A rotary actuator tilts a robot's wrist, and this part passes its torque into the wrist's welded drum.

Take the actuator's axis as datum. Its output is a flat Ø160 face with twelve M12 threads on a Ø128 circle. On the same side, the drum's shell, 430 mm outside and 8 mm thick, butts against your part. On the other side a 30 mm lug with a Ø150 hole round the axis is welded on, and carries the claw. A light round cover closes that hole and needs one fixing point on the axis.

The peak torque is 4 kNm. Wrist, claw and load add 5 kN of weight. Fitters must be able to unbolt the wrist through the lug's hole. The quantity is 12 a year.

Torque first: on the bolts' 64 mm radius, 4 kNm is 62.5 kN, or 5.2 kN for each of twelve M12 screws. That is light enough for plain 13.5 mm holes without dowels. The screws' heads lie inside the lug's Ø150 hole, so the wrist comes off from that side.

The disc is 15 mm S355 plate, cut to 430 mm so that its rim is flush with the shell. Round the output's Ø160 face the shear is only 4,000,000 / (2π × 80² × 15) = 7 MPa. The thickness serves the threads and the welding more than the torque. An M8 hole on the axis gets nearly two diameters of thread for the cover's screw, and a plate this thick stays flatter when shell and lug are welded to it.

All holes are drilled after welding, so the circle stays true to the drum.

CAD program (CadQuery, mm):

```python
"""Wrist disc. The actuator's axis is y: its output and the shell meet the disc at y = -105, and the lug at y = -120."""

import cadquery as cq

CLEARANCE = {3: 3.4, 4: 4.5, 5: 5.5, 6: 6.6, 8: 9, 10: 11, 12: 13.5, 16: 17.5, 20: 22, 24: 26}

WRIST_R = 215
OUTPUT_BOLT_D = 12
OUTPUT_BOLT_CIRCLE_R = 64
DRUM_Y = (-105, 47)
WRIST_DISC_T = 15
LUG_CAP_SCREW_D = 8

result = (
    cq.Workplane("XZ", origin=(0, DRUM_Y[0], 0))
    .circle(WRIST_R)
    .extrude(WRIST_DISC_T)
    .faces("<Y")
    .workplane()
    .hole(LUG_CAP_SCREW_D)
    .polarArray(OUTPUT_BOLT_CIRCLE_R, 15, 360, 12)
    .hole(CLEARANCE[OUTPUT_BOLT_D])
)
```
